A fingertip button on top of a palm-sized drone works a switch on the board beneath. Heights are from the shell's outer face.

- Shell: 1 mm thick, with a round hole 4.4 mm across. Under it is a recess 6.6 mm across.
- Switch on the hole's axis: plunger 1.5 mm across, top at −2.4 mm, travel 0.2 mm, force 1.6 N. The switch body's top is at −2.8 mm.
- It is dropped in from inside with the shell upside down. The board then closes the space.
- It may not fall out, and may stand up to 1 mm proud.
- Its colour differs from the shell and must not wear off.
- 200,000 a year are needed, as light as practical.

The button only has to pass 1.6 N over 0.2 mm and stay in its hole. A separate ABS moulding, coloured right through, gives the second colour with nothing to wear off.

The cap is 4 mm across, so it has 0.2 mm of play all round, and its rounded top stands 0.5 mm proud. A flange 5.6 mm across sits in the recess and can't pass the hole. Between flange and shell there are 0.4 mm, so tolerances can't clamp the key against the switch.

Underneath, a stem 1.4 mm across stands only 0.1 mm below the flange and rests on the plunger. Pressed fully, the flange is still 0.3 mm above the switch body, so the switch's own stop ends the stroke. The shape is round and steps outward to the flange, where the mould parts.

The model, in CadQuery:

```python
"""Round key. z counts up from the drone's underside, and the shell's outer face lies at PAD_TOP; the battery and boards stacked below set the switch's height."""

import cadquery as cq

SHELL = 1
PAD_TOP = 18.6
ROUND_KEY_R = 2
STEM_R = 0.7
ROUND_KEY_FLANGE = PAD_TOP - SHELL - 0.4
POUCH, SWELL = (19, 24, 6), 0.7  # the cell, and the room over it for its tape and a tenth of its thickness
CASE_WALL = 1
COVER_T = 1.05
CASE_BOTTOM = SHELL + 0.05
CASE_FLOOR = CASE_BOTTOM + CASE_WALL
CASE_TOP = CASE_FLOOR + POUCH[2] + SWELL
PACK_TOP = CASE_TOP + COVER_T
THIN_BOARD = 0.8
WIFI_Z = PACK_TOP + 0.2
LINK_STACK = 3
WIFI_TOP = WIFI_Z + THIN_BOARD
FLIGHT_Z = WIFI_TOP + LINK_STACK
FLIGHT_TOP = FLIGHT_Z + THIN_BOARD
SMALL_SWITCH_HEIGHT = 1.6


flange, stem = ROUND_KEY_FLANGE, FLIGHT_TOP + SMALL_SWITCH_HEIGHT
key = (
    cq.Workplane("XZ")
    .polyline([
        (0, stem),
        (STEM_R, stem),
        (0.8, flange - 0.9),
        (ROUND_KEY_R + 0.8, flange - 0.9),
        (ROUND_KEY_R + 0.8, flange),
        (ROUND_KEY_R, flange),
        (ROUND_KEY_R - 0.03, PAD_TOP + 0.5),
        (0, PAD_TOP + 0.5),
    ])
    .close()
    .revolve(360, (0, 0, 0), (0, 1, 0))
    .faces(">Z")
    .edges()
    .fillet(0.3)
)

result = key
```
